- Holds an eyepiece on a binocular microscope head; two per head, 6,000 a year.
- Datum: top face of the lid it stands on, z up along the light.
- Eyepiece: barrel 29.96 mm across and 28 mm long, collar 36.5 mm across. The collar must sit at z 44 for the image to be in focus. Users must not pull it out by accident.
- Lid: 4 mm thick, with a 23.3 mm hole. Three M2 set screws point at the axis, 2 mm below the top face. They must be able to shift the sleeve 0.4 mm each way and then hold it down.
- Two flush screw heads lie in the lid, 17 mm from the axis.
- On one of the two arms, the other arm's lid turns beside this one, its top face flush with the datum. Its edge comes within 13.5 mm of the axis. The sleeve must not touch it.
- The beam is 18 mm wide. Stray light is unwelcome.

The foot both shifts and locks. It is a ring dovetail, 22.5 mm across, in the lid's 23.3 mm hole, which gives the 0.4 mm of shift. The set screws press on its cone just below the neck, so tightening them pulls the sleeve down onto the lid as well as fixing it sideways.

It stands on a ring 25.5 mm across. Outside that the body is raised by 0.4 mm, so that it never rides on the two screw heads or on the other arm's lid.

The ring is this small for the arm where the other lid turns alongside. A ring 28 mm across would reach 14 mm from the axis and so lie 0.5 mm over that lid, or 0.9 mm with the sleeve shifted fully that way. There it would rub when the eye spacing is set, and could tip the sleeve. At 25.5 mm the ring reaches 12.75 mm, which leaves 0.35 mm clear at full shift. It still overlaps the edge of its own lid's hole by at least 0.7 mm all round.

The body is 44 mm tall, which puts the collar in focus, and 36.5 mm across to run flush with it. Its 30.02 mm bore lets the barrel slip in with 0.06 mm of play. A tapped M3 hole, 6 mm below the top, takes a screw that locks the eyepiece. The 19 mm hole in the foot clears the beam.

All of it is turned from 6061 and anodised black inside and out.

The model, in build123d:

```python
"""Eyepiece sleeve."""

import math
from build123d import *

def sin(angle):
    return math.sin(math.radians(angle))


def cos(angle):
    return math.cos(math.radians(angle))


def polar(radius, angle):
    return radius * cos(angle), radius * sin(angle)


COARSE = {2: 0.4, 3: 0.5, 4: 0.7, 5: 0.8, 6: 1}  # ISO pitches


def hole(at, along, d, depth, tap=0, sink=0, ream=False):
    """A drilled hole: depth at full size, the length that is tapped, the countersink's diameter."""
    return dict(at=tuple(at), along=tuple(along), d=d, depth=depth, tap=tap, sink=sink, ream=ream)


def radial(radius, angle, z, *sizes, **more):
    """A hole from that radius toward the axis."""
    return hole((*polar(radius, angle), z), (*polar(-1, angle), 0), *sizes, **more)


def dovetail(d, screw, length):
    """Profile of a ring dovetail under a shoulder at z = 0. Set screws, their own size below the shoulder, bear on its cone and draw it home."""
    neck = d / 2 - 0.4 * screw
    return [(neck, 0), (neck, -1.15 * screw), (d / 2, -1.85 * screw), (d / 2, -length)]


LID_T = 4
CLEAR_BORE = 19
SLEEVE_D, SLEEVE_L = 36.5, 44
SLEEVE_DOVETAIL = 22.5
EYEPIECE_D = 30


def turned(profile):
    with BuildPart() as part:
        with BuildSketch(Plane.XZ):
            Polygon(*profile, align=None)
        revolve(axis=Axis.Z)
    return part.part


def drills(holes):
    """What the holes take away."""
    cutters = []
    for h in holes:
        r = h["d"] / 2
        core = r - COARSE[h["d"]] / 2 if h["tap"] else r
        mouth = [(h["sink"] / 2 + 1, -1), (r, h["sink"] / 2 - r)] if h["sink"] else [(r, -1)]
        threaded = [(r, h["tap"]), (core, h["tap"])] if h["tap"] else []
        cutters.append(Plane(h["at"], z_dir=h["along"]) * turned([(0, -1), *mouth, *threaded, (core, h["depth"]), (0, h["depth"] + 0.6 * core)]))
    return cutters


EYEPIECE_SLEEVE = [(CLEAR_BORE / 2, -LID_T), *dovetail(SLEEVE_DOVETAIL, 2, LID_T)[::-1], (12.75, 0), (12.75, 0.4), (SLEEVE_D / 2, 0.4), (SLEEVE_D / 2, SLEEVE_L),
                   (EYEPIECE_D / 2 + 0.5, SLEEVE_L), (EYEPIECE_D / 2 + 0.01, SLEEVE_L - 0.5), (EYEPIECE_D / 2 + 0.01, 4), (CLEAR_BORE / 2, 4)]
LOCK_ANGLE, LOCK_Z = 180, SLEEVE_L - 6
SLEEVE_HOLES = [radial(SLEEVE_D / 2, LOCK_ANGLE, LOCK_Z, 3, 6, tap=4.5)]

with BuildPart() as sleeve:
    add(turned(EYEPIECE_SLEEVE))
    add(drills(SLEEVE_HOLES), mode=Mode.SUBTRACT)

result = sleeve.part
```
